A robot's rotary axis has no encoder. At power-up one light-barrier signal must tell the controller which way to turn to find zero. This part, on the axis' pulley, interrupts the light.

Datum: shaft axis and the pulley's top face, at angle zero.

- Pulley: M2 threads at x ±15.5; its rim is 42 mm across.
- A 10 mm shaft slides up and down through the middle.
- The sensor's fork lies toward −y and opens toward the shaft. Its slot runs from radius 22 to 28.5 and is 6 mm wide, centred 0.5 mm above the pulley.
- Toward +y a carriage slides up and down past the pulley, its flat front 27 mm from the shaft axis.
- The axis turns 155° either way; positive is anticlockwise seen from above.
- No load but its own inertia, at 600°/s.
- 300 a year.

A narrow tab would mark zero but leave the controller guessing which side it is on. So the flag is a half disc: the light is blocked at every negative angle and free at every positive one, and zero is the edge between them. With 180° of blade and 155° of travel, 25° remain before the signal could turn over at either end.

The blade has a radius of 26 mm, which puts it 4 mm into the fork and passes the carriage with 1 mm to spare. The other half is cut back to 20 mm, 2 mm short of the fork's tips.

At 1 mm thick and flat on the pulley, it runs in the middle of the slot with 2.5 mm on each side. The 14 mm centre hole leaves 2 mm round the sliding shaft.

It is a flat laser-cut piece. Stainless 304 is stiff at this thickness and needs no coating. Two 2.4 mm holes take the M2 screws and allow a slight turn when zero is set.

The model, in FreeCAD:

```python
"""R flag. A half disc: the sensor is dark at every negative angle and clear at every positive one, so it tells which way zero lies."""

import FreeCAD as App
import Part
from FreeCAD import Vector


def both(half, middle=0):
    return middle - half, middle + half


def grid(us, vs):
    return [(u, v) for u in us for v in vs]


CLEAR = {2: 2.4, 3: 3.4, 4: 4.5, 5: 5.5, 6: 6.6, 8: 9}
FLAG_T = 1
R_FLAG_HOLES = grid(both(15.5), [0])
R_FLAG_REACH = 26
MIDDLE = [(0, 0)]


def drill(shape, places, d, depth):
    holes = [Part.makeCylinder(d / 2, depth, Vector(x, y, 0)) for x, y in places]
    return shape.cut(holes)


part = Part.makeCylinder(R_FLAG_REACH, FLAG_T, Vector(0, 0, 0), Vector(0, 0, 1), 180)
part.rotate(Vector(0, 0, 0), Vector(0, 0, 1), -90)
part = part.fuse(Part.makeCylinder(40 / 2, FLAG_T)).removeSplitter()
part = drill(part, MIDDLE, 14, FLAG_T)
part = drill(part, R_FLAG_HOLES, CLEAR[2], FLAG_T)

result = part
Part.show(result)
```
